- Keeps the inner rings of a wheel hub's two ball bearings apart on a fixed stub axle.
- Bearings: sealed 6006, 30 x 55 x 13 mm. Inner ring 39 mm outside, with 1 mm chamfers at its bore.
- From the axle's shoulder as datum, the inner bearing fills 0 to 13 mm and the outer one 62 to 75 mm. The hub's own shoulders hold the outer rings at the same distance.
- The axle journal is 30 mm in diameter throughout. The hub turns round it with a 49 mm bore between the bearings.
- An M10 screw in the axle's end clamps the stack with up to about 25 kN.
- Grease and some damp inside the hub. 300 a year.

The screw's clamp force runs through this ring, and its length sets how the bearings run: too short and they are squeezed together, too long and they are forced apart. So it is turned, with both faces square and 49 mm apart to match the hub's shoulders.

The outside is 37 mm, 1 mm inside the inner ring's edge all round, so it can't touch the seals or anything that turns. The bore is 30.3 mm; it slides over the journal and leaves the centring to the bearings.

With 0.5 mm chamfers and the bearing's own, the contact ring runs from 32 to 36 mm, or 214 mm2. At 25 kN that is 117 MPa, which S355 carries without hardening. Zinc plating protects it from damp.

The model, in FreeCAD:

```python
"""Hub spacer, along z from its face on the inner bearing, 13 mm out from the axle's shoulder.

HUB_IN and HUB_BEARING_Y are measured from the steering axis, 128 mm inward of that shoulder.
"""

import FreeCAD as App
import Part
from FreeCAD import Vector

HUB_BEARING = (30, 55, 13)
HUB_SHOULDER_D = 37
HUB_IN = 128
HUB_BEARING_Y = (HUB_IN, 190)


def sleeve_section(bore, d, length, c=1):
    """Half the section of a ring with all four edges chamfered."""
    a, b = bore / 2, d / 2
    points = [(a + c, 0), (b - c, 0), (b, c), (b, length - c), (b - c, length), (a + c, length), (a, length - c), (a, c)]
    return Part.Face(Part.makePolygon([Vector(x, 0, z) for x, z in points + points[:1]]))


section = sleeve_section(HUB_BEARING[0] + 0.3, HUB_SHOULDER_D, HUB_BEARING_Y[1] - HUB_IN - HUB_BEARING[2], 0.5)

result = section.revolve(Vector(0, 0, 0), Vector(0, 0, 1), 360)
Part.show(result)
```
